- Rear cover of a quadcopter. It carries two antennas and holds the battery plug away from a propeller.
- Datum: aircraft centre at ground level, y aft, z up, mm.
- It sits over a floor plate, z 15 to 18, with R6.6 ends about (±24.5, 97.5). M3 screws come up at (±22, 94), to z = 23.
- The battery's rear face is at y = 86.5, z 40 to 85.8. Its leads and socket emerge near x = ±29, z = 63, in blocks up to 7 wide and 20 high that reach y = 90.1.
- Antennas: SMA sockets at (±24.5, 97.5, 82), leaning 3.5° outward; their bases are 11.2 across.
- Mated XT60, 15.5 x 8, centred at (-29.5, 118, 67.5): rear end 15° inward and 15° up, lower edge 30° inward. Pressed in by hand.
- The body ahead is 66 wide, z 15 to 38, and ends at y = 86.7. One plug half on its leads comes aft out of the body at z = 31.6.
- Propeller: axis (-165, 141), radius 127, blades near z = 50.
- 400 a year, dry air.

The plug is tilted three ways, the antennas lean, and the inside must be open toward the battery. A mould would need several slides for 400 pieces, so I print it in PA12, which also lets the clip flex.

Walls are 1.6 mm and the antenna roof is 3 mm. The sockets slide in from the front through slots, so they can be fitted with their cables on. The pylon narrows to a 30 mm waist, then widens to 62 mm under the antennas. There its front corners are cut back to R6.5 round each antenna, which lets the battery's leads and socket pass.

The clip grips 12 mm of the plug between a low wall and a jaw with a 0.7 mm barb, with 0.1 mm play a side. A 4 mm thick bracket carries it from the waist, away from the disc. A 16.5 x 9 mm window passes the plug half. Two bosses have 4 mm holes for M3 heat-set inserts.

CAD program (CadQuery, mm):

```python
"""Tail. A waisted pylon, open toward the battery."""

import math
import cadquery as cq

BOTH = (-1, 1)
ARM_T = 7
PAD_H = 8
PLATE_T = 3
THIN_T = 2
STANDOFF_L = 18
ARM_Z = PAD_H
MAIN_Z = ARM_Z + ARM_T
BAY_Z = MAIN_Z + PLATE_T
TOP_Z = BAY_Z + STANDOFF_L
BODY_W = 66
WALL = 1.6
SKID_PITCH = 44
SKID_YS = (-77, 94)
SKID_HOLES = [(i * SKID_PITCH / 2, y) for y in SKID_YS for i in BOTH]
INSERT_D, INSERT_L, INSERT_BOSS = 4, 5, 7.4  # M3 heat-set inserts for a 4 mm hole; their knurl is 4.6 across
TAIL_FRONT, TAIL_TOP, TAIL_ROOF, TAIL_WAIST, TAIL_WING, TAIL_DIP = 87, 82.5, 3, 30, 62, 98.5
WING_R = 6.5  # the wing is cut back to this round each antenna, so that the pack's leads and socket pass it
CLIP_Y, CLIP_L, CLIP_T, CLIP_WALL_H, CLIP_PLAY = 2, 12, 2.4, 10, 0.1  # holds the battery plug out of the rear disc; from the plug's middle
CLIP_BARB, CLIP_LEAD_IN, BRACKET_T, BRACKET_L, BRACKET_SWEEP = 0.7, 3, 4, 24, 17
ANTENNA_X = 24.5
ANTENNA_Y = 97.5
ANTENNA_SPLAY = 3.5
ANTENNA_SEAT_D = 11.6
SMA_HOLE = 6.5
GRIP_T = 2
CASE_H = 45.8
PACK_Z = TOP_Z + THIN_T + GRIP_T
CELL_MID = CASE_H / 2
BAY_LEAD_Z = 31.6
XT60_W = 15.5
XT60_H = 8
XT60_AT = (-29.5, 118, 67.5)
XT60_TOE, XT60_RISE, XT60_LEAN = 15, 15, 30  # its rear end and its lower edge turn away from the propeller
PLUG_ROUND = 0.3  # a plug's corner radius, as a share of its height


def tail_plan(inset=0.0, front=TAIL_FRONT, z=0):
    """Two round ears for the antennas, with a hollow between them."""
    ear = BODY_W / 2 - ANTENNA_X
    rise = ANTENNA_Y - TAIL_DIP
    hollow = (ANTENNA_X ** 2 + rise ** 2 - ear ** 2) / (2 * (ear + rise))
    lean = math.asin(ANTENNA_X / (hollow + ear))
    r = ear - inset
    touch = (ANTENNA_X - r * math.sin(lean), ANTENNA_Y + r * math.cos(lean))
    return (
        cq.Workplane("XY", origin=(0, 0, z))
        .moveTo(-ANTENNA_X - r, ANTENNA_Y)
        .lineTo(-ANTENNA_X - r, front)
        .lineTo(ANTENNA_X + r, front)
        .lineTo(ANTENNA_X + r, ANTENNA_Y)
        .threePointArc((ANTENNA_X, ANTENNA_Y + r), touch)
        .threePointArc((0, TAIL_DIP - inset), (-touch[0], touch[1]))
        .threePointArc((-ANTENNA_X, ANTENNA_Y + r), (-ANTENNA_X - r, ANTENNA_Y))
        .close()
    )


def across(y, z=0):
    """The plane across the aircraft at y; its normal points forward."""
    return cq.Workplane("XZ", origin=(0, y, z))


def tail_front_view(inset=0.0):
    w, waist = BODY_W / 2 + 1, TAIL_WAIST / 2
    half = [(w, MAIN_Z - 5), (w, TOP_Z + 1), (waist, 52), (waist, 65), (TAIL_WING / 2, 69), (TAIL_WING / 2, TAIL_TOP + 5)]
    points = half + [(-x, z) for x, z in half[::-1]]
    outline = cq.Wire.makePolygon([cq.Vector(x, TAIL_FRONT - 5, z) for x, z in points], close=True)
    outline = outline.fillet2D(4, [v for v in outline.Vertices() if abs(v.X) < waist + 0.1])
    view = across(TAIL_FRONT - 5).newObject([outline]).toPending()
    return view.offset2D(-inset, "intersection") if inset else view


def wing_corners(inset=0.0):
    """What is cut from the wing's front corners, from the waist upward."""
    plane = cq.Workplane("XY", origin=(0, 0, PACK_Z + CELL_MID))
    rounds = plane.pushPoints([(i * ANTENNA_X, ANTENNA_Y) for i in BOTH]).circle(WING_R - inset).extrude(TAIL_TOP)
    return (
        cq.Workplane("XY", origin=(0, 0, PACK_Z + CELL_MID))
        .pushPoints([(i * (ANTENNA_X + 7.5), ANTENNA_Y - 7.5) for i in BOTH])
        .rect(15, 15)
        .extrude(TAIL_TOP)
        .cut(rounds)
    )


def at_antenna(side, z=0):
    seat = cq.Location((side * ANTENNA_X, ANTENNA_Y, TAIL_TOP - 0.5), (0, 1, 0), side * ANTENNA_SPLAY)
    return cq.Workplane(cq.Plane(seat * cq.Location((0, 0, z))))


def at_battery_plug():
    """y runs aft along the plug, and z up through its two poles."""
    return (
        cq.Location(XT60_AT)
        * cq.Location((0, 0, 0), (0, 0, 1), -XT60_TOE)
        * cq.Location((0, 0, 0), (1, 0, 0), XT60_RISE)
        * cq.Location((0, 0, 0), (0, 1, 0), -XT60_LEAN)
    )


def plug_clip():
    """The mated XT60 is pressed down between a low wall and a barbed jaw; the bracket under them runs forward to the tail's waist."""
    side, floor, tip, r = XT60_H / 2 + CLIP_PLAY, -XT60_W / 2, XT60_H / 2 - CLIP_BARB, PLUG_ROUND * XT60_H
    catch = XT60_W / 2 - r + math.sqrt(r ** 2 - (r - CLIP_BARB) ** 2)
    back, front, rear = side + CLIP_T, CLIP_Y - CLIP_L / 2, CLIP_Y + CLIP_L / 2
    bracket = (
        cq.Workplane("XY", origin=(0, 0, floor))
        .polyline([(back, rear), (-back, rear), (-back, front), (BRACKET_SWEEP - back, rear - CLIP_L - BRACKET_L), (BRACKET_SWEEP + back, rear - BRACKET_L)])
        .close()
        .extrude(-BRACKET_T)
    )
    wall = (
        across(CLIP_Y)
        .center(-side - CLIP_T / 2, floor + CLIP_WALL_H / 2)
        .rect(CLIP_T, CLIP_WALL_H)
        .extrude(CLIP_L / 2, both=True)
    )
    jaw = (
        across(CLIP_Y)
        .polyline([(side, floor), (back, floor), (back, catch + CLIP_LEAD_IN), (back - CLIP_T / 2, catch + CLIP_LEAD_IN), (tip, catch), (side, catch - side + tip)])
        .close()
        .extrude(CLIP_L / 2, both=True)
    )
    return bracket.union(wall).union(jaw)


room = (
    tail_plan(WALL, TAIL_FRONT - 1, BAY_Z + WALL)
    .extrude(TAIL_TOP - TAIL_ROOF - BAY_Z - WALL)
    .intersect(tail_front_view(WALL).extrude(-30))
    .cut(wing_corners(WALL))
)

tail = (
    tail_plan(z=MAIN_Z)
    .extrude(TAIL_TOP - MAIN_Z)
    .edges(">Z and (not <Y)")
    .fillet(1.5)
    .intersect(tail_front_view().extrude(-30))
    .cut(wing_corners())
    .union(plug_clip().val().moved(at_battery_plug()))
    .cut(room)
    .cut(tail_plan(WALL, TAIL_FRONT - 1).extrude(BAY_Z))
)

for x, y in SKID_HOLES[2:]:
    boss = cq.Workplane("XY", origin=(x, y, BAY_Z))
    tail = (
        tail.union(boss.circle(INSERT_BOSS / 2).extrude(INSERT_L + 2))
        .union(boss.box(BODY_W - WALL - SKID_PITCH, WALL, INSERT_L + 2, centered=(True, True, False)))
        .union(boss.box(WALL, 10.7, INSERT_L + 2, centered=(True, False, False)))
        .cut(boss.circle(INSERT_D / 2).extrude(INSERT_L + 2))
    )

for i in BOTH:  # each socket slides into a slot on its slanted seat
    socket = at_antenna(i, -TAIL_ROOF)
    tail = (
        tail.union(socket.circle(5.2).extrude(TAIL_ROOF - 0.5))
        .cut(socket.circle(SMA_HOLE / 2).extrude(TAIL_ROOF + 2))
        .cut(socket.center(0, -6).rect(SMA_HOLE, 12).extrude(TAIL_ROOF + 2))
        .cut(at_antenna(i, -TAIL_ROOF).center(0, -6).rect(8.6, 12).extrude(-7))
        .cut(at_antenna(i).circle(ANTENNA_SEAT_D / 2).extrude(2))
    )

# the battery plug passes this window
window = across(TAIL_FRONT + 5, BAY_LEAD_Z).rect(XT60_W + 1, XT60_H + 1).extrude(-10).edges("|Y").fillet(2)
tail = tail.cut(window)

result = tail
```
